The steering tiller of a pedestrian-driven truck swings on an upright steel spindle. Between the two I need a base that turns just above the deck. Measure from the turning axis and from the base's underside, which is 3 mm above the deck.

The spindle is 27.95 mm thick, has a 31 mm shoulder at the underside and ends 20 above it. Two upright steel cheeks, 6 thick and 74 over their outsides, stand on top. Their feet run from 50 behind the axis to 52 in front.

A hardened pin, 10 by 40, stands at radius 54 in front and must reach 15 below the underside. It runs in a curved slot in the deck, from radius 47 to 61, which the base should keep covered. The pin meets its stop 11 below the underside.

The driver pulls with up to 300 N at 0.42 m. Spindle and cheeks never need to come off. 150 a year.

A plain disc meets every point here, and a lathe makes it from a sawn slug of S235, which welds to spindle and cheeks.

Its diameter is 130. That covers the slot by 4 mm and takes in the cheeks' outer corners, which lie 64 from the axis. A 4 mm chamfer softens the top edge, and only the tips of the feet stand over it.

The disc is 25 thick, so the 40 mm pin ends flush on top with 15 showing below. The spindle ends 5 below the top, which leaves a recess for its weld.

At the end of the swing the pin carries 300 × 0.42 / 0.054 = 2.3 kN, 11 mm below the disc. Direct load and tilt together press its hole with about 62 MPa, which S235 bears easily. The hole is reamed to 9.98 for a press fit.

The model, in OpenSCAD:

```openscad
// Turret.

$fn = 192;

TIGHT = 0.02;
TURRET_D = 130;
TURRET_Z = [915, 940];
TURRET_STOP_R = 54;
TURRET_STOP_D = 10;

TURRET_H = TURRET_Z[1] - TURRET_Z[0];
TURRET_BORE_D = 28;
BORE_CHAMFER = 0.5;
BOTTOM_CHAMFER = 1;
TOP_CHAMFER = 4;

eps = 0.01;

module turret_blank() {
    r = TURRET_D / 2;
    bore_r = TURRET_BORE_D / 2;
    rotate_extrude()
        polygon([
            [bore_r + BORE_CHAMFER, 0],
            [r - BOTTOM_CHAMFER, 0],
            [r, BOTTOM_CHAMFER],
            [r, TURRET_H - TOP_CHAMFER],
            [r - TOP_CHAMFER, TURRET_H],
            [bore_r + BORE_CHAMFER, TURRET_H],
            [bore_r, TURRET_H - BORE_CHAMFER],
            [bore_r, BORE_CHAMFER]
        ]);
}

module turret() {
    difference() {
        turret_blank();
        translate([TURRET_STOP_R, 0, -eps])
            cylinder(d = TURRET_STOP_D - TIGHT, h = TURRET_H + 2 * eps);
    }
}

turret();
```
